The rudder of our hand-thrown aircraft is driven from inside the boom. This part joins the rudder to its lever and is the lower hinge as well.

Measure along the hinge axis from the rudder's lower face, up positive. The rudder takes the part to a depth of 18 mm. A bronze bush, bore 2.53 mm, sits from -39.3 to -35.3. The lever is 4 mm thick and lies from -43.5 to -39.5. Holes in rudder and lever will be made to suit your ends. The part goes in from below once the rudder is in place, and the lever follows from the same side.

It swings 25 degrees each way. If the rudder jams, the servo can put 0.31 N m through it. Its pushrod acts on the lever 6 mm from the axis, at -46.7 and square to the lever's arm; the force may come from any side of your flats. The air load is under 0.01 N m. Rudder and lever must stay aligned with each other for the life of the aircraft, outdoors. 200 a year.

The bush asks for a smooth round shaft and the two ends ask for a positive drive. Ground 303 stainless rod of 2.5 mm runs in the 2.53 bore as bought and does not rust. It is cut to 61.5 mm and needs only a flat milled at each end.

Both flats are 0.5 mm deep and face the same way, so rudder and lever line up without a jig. Glue alone would let one creep round after a jam. The lower flat is 4 mm long, and its step seats the lever just clear of the bush. The upper one starts 0.3 mm below the rudder, so the step never holds the rudder off.

The weakest section is the D. Counting only the 2 mm circle inside it, 0.31 N m gives 16 × 310 / (π × 8) = 200 MPa in shear. The pushrod also bends it: 310 / 6 = 52 N, 7.2 mm below the lower step, makes 374 N mm. The D's section modulus is 1.07 mm³ at its weakest, which gives 350 MPa. Together that is √(350² + 3 × 200²) = 490 MPa. That is too much for soft 303 and for some cold-drawn bar, so the rod must be cold drawn to a yield strength of at least 500 MPa. Small chamfers at the ends help it into its holes.

CAD program (CadQuery, mm):

```python
"""Rudder post."""

import cadquery as cq

POST_D = 2.5
POST_FLAT = 0.5
POST_GRIP = 18
POST_SHOULDER = 0.3
TILLER_DROP = 43.5
TILLER_THICK = 4

post = (
    cq.Workplane("XY", origin=(0, 0, -TILLER_DROP))
    .circle(POST_D / 2)
    .extrude(TILLER_DROP + POST_GRIP)
    .edges("%CIRCLE")
    .chamfer(0.2)
)

for start, end in ((-TILLER_DROP - 1, -TILLER_DROP + TILLER_THICK), (-POST_SHOULDER, POST_GRIP + 1)):
    flat = (
        cq.Workplane("XY", origin=(0, POST_D / 2 - POST_FLAT, start))
        .box(6, 3, end - start, centered=(True, False, False))
    )
    post = post.cut(flat)

result = post
```
